In a gantry cell, four posts stand outside two horizontal tracks. A short arm on each post reaches in and carries the track. The yearly need is 80 arms.

Datum: the track's outer face, and the level of the post's top.

- The post's top is 90 mm along the track and 45 mm deep, from 60 to 105 mm outside the track's face. Two M8 connectors stand up out of it, 45 mm apart along the track, and need T-slots for slot 8 that run toward the track.
- The track has a horizontal slot-8 T-slot, 22.5 mm above the post's top.
- A gusset braces the arm from below, in the corner at the post's inner face. Its M6 screw is 37.5 mm out and 22.5 mm to one side of the post's middle, and needs a slot-8 T-slot in the arm's underside.
- A cable tray lies 45 mm above the post's top. Its M6 screw is 80 mm out and 22.5 mm to one side of the post's middle.
- Runner blocks pass over the arm, with their undersides at 50.5 mm. The side plate that they carry reaches down to 50 mm.
- Load: 450 N down and 300 N along the track, reversing. If the gantry overruns at the front, a stop holder presses on the arm's side with up to 3.7 kN along the track, within 12 mm of the track's face.

Everything this arm meets sits on a 45 mm grid, so a standard slotted profile fits without machining. I take the 45 × 90 section in 6063-T6, lay it flat and saw it to 105 mm, from the track's face to the post's outer face.

Lying flat, it is 45 mm high. That carries the tray at its level and leaves 5.5 mm under the runner blocks and 5 mm under their side plate. On edge it would stand 90 mm high, in their way.

The 90 mm width matches the post and brings two screw cores, 45 mm apart, to the end at the track. A 45 × 45 bar has one slot below and couldn't take both of the post's connectors. An overrun bends the arm with 3,700·0.054 = 200 N m at the post's edge. The post's connectors sit further out, at 82.5 mm, and there it twists the joint with 3,700·0.0765 = 283 N m; whether the connectors and the gusset hold that without slipping is to be tested. The slots in the underside lie over the post's two connectors, and one of them takes the gusset's screw too; those on top take the tray's screw.

The model, in FreeCAD:

```python
"""Gantry arm, drawn about its middle: z runs outward from the track's face at -52.5, x along the track, and y up from the post's top at -22.5."""

import FreeCAD as App
import Part
from FreeCAD import Vector

GRID = 45
HALF = GRID / 2
SLOT_W, LIP, SLOT_IN, SLOT_DEPTH, SLOT_BEVEL = 8.4, 4.5, 21, 13, 2.8
CORE_D, SKIN, EDGE_R, CORNER_VOID = 7.4, 2.2, 1, 7.6
CELL_Y = 1520
OUT_Y = CELL_Y / 2
POST_Y = OUT_Y - GRID
TRACK_Y = 587.5
TRACK_OUT = TRACK_Y + HALF
SIDES = (-1, 1)

length = POST_Y - TRACK_OUT


def prism(points):
    corners = [Vector(x, y, -length / 2) for x, y in points]
    return Part.Face(Part.makePolygon(corners + corners[:1])).extrude(Vector(0, 0, length))


def cut_slots(bar, mouths):
    """T-slots at (u, v, outward angle)."""
    half = [
        (0, SLOT_W / 2),
        (-LIP, SLOT_W / 2),
        (-LIP, SLOT_IN / 2),
        (-SLOT_DEPTH + SLOT_BEVEL, SLOT_IN / 2),
        (-SLOT_DEPTH, SLOT_IN / 2 - SLOT_BEVEL),
    ]
    slot = prism(half + [(a, -b) for a, b in half[::-1]])
    for u, v, angle in mouths:
        place = App.Placement(Vector(u, v, 0), App.Rotation(Vector(0, 0, 1), angle))
        bar = bar.cut(slot.transformed(place.toMatrix()))
    return bar


def cut_corner_voids(bar, points):
    for u, v in points:
        corner = Vector(u - CORNER_VOID / 2, v - CORNER_VOID / 2, -length / 2)
        bar = bar.cut(Part.makeBox(CORNER_VOID, CORNER_VOID, length, corner))
    return bar


def cut_cores(bar, points):
    for u, v in points:
        bar = bar.cut(Part.makeCylinder(CORE_D / 2, length, Vector(u, v, -length / 2)))
    return bar


VOID_IN = SKIN + CORNER_VOID / 2
WEB, WEB_KNEE, BOSS, BOSS_KNEE = HALF - SLOT_IN / 2 - SKIN, 11.4, 15.5, 5.7
side = [(WEB, HALF - SKIN), (WEB, WEB_KNEE), (BOSS, BOSS_KNEE), (BOSS, -BOSS_KNEE), (WEB, -WEB_KNEE), (WEB, SKIN - HALF)]

bar = Part.makeBox(2 * GRID, GRID, length, Vector(-GRID, -HALF, -length / 2))
bar = bar.makeFillet(EDGE_R, [e for e in bar.Edges if abs(e.Length - length) < 1e-6])
bar = cut_slots(bar, [(GRID, 0, 0), (-GRID, 0, 180), *[(a * HALF, b * HALF, 180 - 90 * b) for a in SIDES for b in SIDES]])
bar = cut_corner_voids(bar, [(a * (GRID - VOID_IN), b * (HALF - VOID_IN)) for a in SIDES for b in SIDES])
bar = bar.cut(prism(side + [(-u, -v) for u, v in side]))
bar = cut_cores(bar, [(-HALF, 0), (HALF, 0)])

result = bar
Part.show(result)
```
